- Cools the motor bridge chip on a robot car's driver board; 1,000 a year.
- Datum: the chip's back plane (y = 0, cooling side +y) and the board's top (z = 0), at the chip's middle.
- Chip: upright, 19.6 to 20.2 mm wide, 4.5 mm thick, 21 mm high. Its tab is 1.6 mm thick with a hole for an M3 screw at z = 18.2.
- Board: its rear edge is at y = 6.5. Two 1.3 mm solder holes at x = ±10.3, y = 1 are free for the sink.
- M3 nuts on the board stand at x = ±18.5, y = 3.5; their corners come in to 15.3 mm from the middle.
- Heat: 1.9 W with both motors stalled, in still room air.
- Knock: 20 N towards +y at the top. The chip's legs shouldn't take it alone.

The chip is flat-backed and upright, so a constant section standing on the board suits it. That means an extrusion: 6063-T6, sawn 24 mm long and anodised black.

The section is 23 mm wide with a 2 mm base and six fins that end 9 mm behind the chip. Two cheeks reach 6 mm forward beside it, forming a 20.6 mm channel that takes the widest chip. The exposed surface is about 30 cm²; at 10 W/m²K, 1.9 W raises it some 60 K.

The base thickens to 3.2 mm between the middle fins, for the M3 thread at z = 18.2.

Two 1 mm holes in the foot take knurled solder pins. A 20 N knock at 24 mm tips the sink about the board's edge, 5.5 mm behind the pins. Alone they would take 20 x 24 / (2 x 5.5) = 44 N each. The chip's legs share this, and it needs a pull test.

The part in build123d (millimetres):

```python
"""Heat sink."""

from build123d import *

UP = (Align.CENTER, Align.CENTER, Align.MIN)
SIDES = (-1, 1)
M3 = 3
SINK_W = 23
SINK_H = 24
SINK_BASE = 2
SINK_BOSS = 3.2
SINK_FIN = 7
SINK_CHEEK = 6
FIN_X, FIN_ROOT, FIN_TIP, SINK_CHANNEL = (2.8, 6.9), 1.5, 1, 20.6  # the channel takes a Multiwatt 15 at its widest, 20.2
SINK_PINS = [(s * 10.3, SINK_BASE / 2) for s in SIDES]
SINK_PIN_D = 1
SINK_PIN_SEAT = 4
CHIP_HOLE_Z = 18.2


def sink_outline():
    """The extruded section; the chip's face lies on y = 0 and the fins point to +y."""
    half, tip = SINK_W / 2, SINK_BASE + SINK_FIN
    inner, outer = FIN_X
    side = [(SINK_CHANNEL / 2, 0), (half - FIN_TIP, -SINK_CHEEK), (half, -SINK_CHEEK), (half, tip), (half - FIN_TIP, tip), (half - FIN_ROOT, SINK_BASE),
            (outer + FIN_ROOT / 2, SINK_BASE), (outer + FIN_TIP / 2, tip), (outer - FIN_TIP / 2, tip), (outer - FIN_ROOT / 2, SINK_BASE),
            (inner + FIN_ROOT / 2, SINK_BASE), (inner + FIN_TIP / 2, tip), (inner - FIN_TIP / 2, tip), (inner - FIN_ROOT / 2, SINK_BOSS)]
    return side + [(-x, y) for x, y in reversed(side)]


with BuildPart() as sink:
    with BuildSketch():
        Polygon(*sink_outline(), align=None)
    extrude(amount=SINK_H)
    with Locations(Location((0, 0, CHIP_HOLE_Z), (90, 0, 0))):
        Hole(M3 / 2)  # tapped M3
    with Locations(*SINK_PINS):
        Cylinder(SINK_PIN_D / 2, SINK_PIN_SEAT + 1, align=UP, mode=Mode.SUBTRACT)

result = sink.part
```
